An underwater lamp for 100 m of salt water is closed by a glass disc, 43 × 6 mm, and needs a ring that centres the glass and presses it on its seal by hand. Measured forward from the land on which the glass lies, the lamp's body has a 46 mm shoulder at −10, an M44 × 0.75 outside thread from −8 to −1.65, and a face O-ring under the glass that must be squeezed until the glass touches the land. Light comes from an optic 35 mm across, the lamp may be knocked with 100 N, and 120 rings are needed a year.

Sea pressure pushes the glass on to its land, so the ring only has to close the O-ring and hold the disc in air. It is a plain round part, and I turn it from 6061 tube and anodise it black.

The outside is 46 mm, flush with the body. That leaves 1 mm of metal outside the thread, and more than 6 mm of thread engages, about eight turns. Beyond the thread, the bore narrows to 43.2 mm and centres the glass with 0.1 mm of play a side.

A lip 1 mm thick overlaps the glass by 1.25 mm. Its opening is 40.5 mm, wider than the optic, so it cuts off little light. The rear edge stops 0.3 mm short of the body's shoulder; if it touched there first, the glass would stay loose. Edges that a hand meets are broken 0.3 to 0.5 mm.

The part in CadQuery (millimetres):

```python
"""Lamp bezel. z runs forward from the back face of the lamp's body; the land on which the glass lies is at z = 40."""

import cadquery as cq

LAMP_R = 23
LAMP_L = 47
WINDOW_R, WINDOW_Z, WINDOW_PLAY = 21.5, (40, 46), 0.1  # toughened glass 43 x 6
BEZEL_THREAD = 44
BEZEL_Z = 30
BEZEL_LIP_R = 20.25
LAMP_BREAK = 0.3  # chamfer on the edges of body and bezel that a hand or the cable meets
ABOUT_Z = "XZ"  # profiles as (radius, z)

BEZEL_BACK = BEZEL_Z + 0.3  # it seats on the glass, clear of the body's shoulder
BEZEL_OUTSIDE = [(LAMP_R - LAMP_BREAK, BEZEL_BACK), (LAMP_R, BEZEL_BACK + LAMP_BREAK), (LAMP_R, LAMP_L - 0.5), (LAMP_R - 0.5, LAMP_L)]
BEZEL_MOUTH = [(BEZEL_LIP_R + LAMP_BREAK, LAMP_L), (BEZEL_LIP_R, LAMP_L - LAMP_BREAK)]
BEZEL_BORE_R, BEZEL_THREAD_Z = WINDOW_R + WINDOW_PLAY, WINDOW_Z[0] + 1  # beyond its thread, the bore centres the glass

bezel = (
    cq.Workplane(ABOUT_Z)
    .polyline([
        *BEZEL_OUTSIDE,
        *BEZEL_MOUTH,
        (BEZEL_LIP_R, WINDOW_Z[1]),
        (BEZEL_BORE_R, WINDOW_Z[1]),
        (BEZEL_BORE_R, BEZEL_THREAD_Z),
        (BEZEL_THREAD / 2, BEZEL_THREAD_Z),
        (BEZEL_THREAD / 2, BEZEL_BACK),
    ])
    .close()
    .revolve(360, (0, 0), (0, 1))
)

result = bezel
```
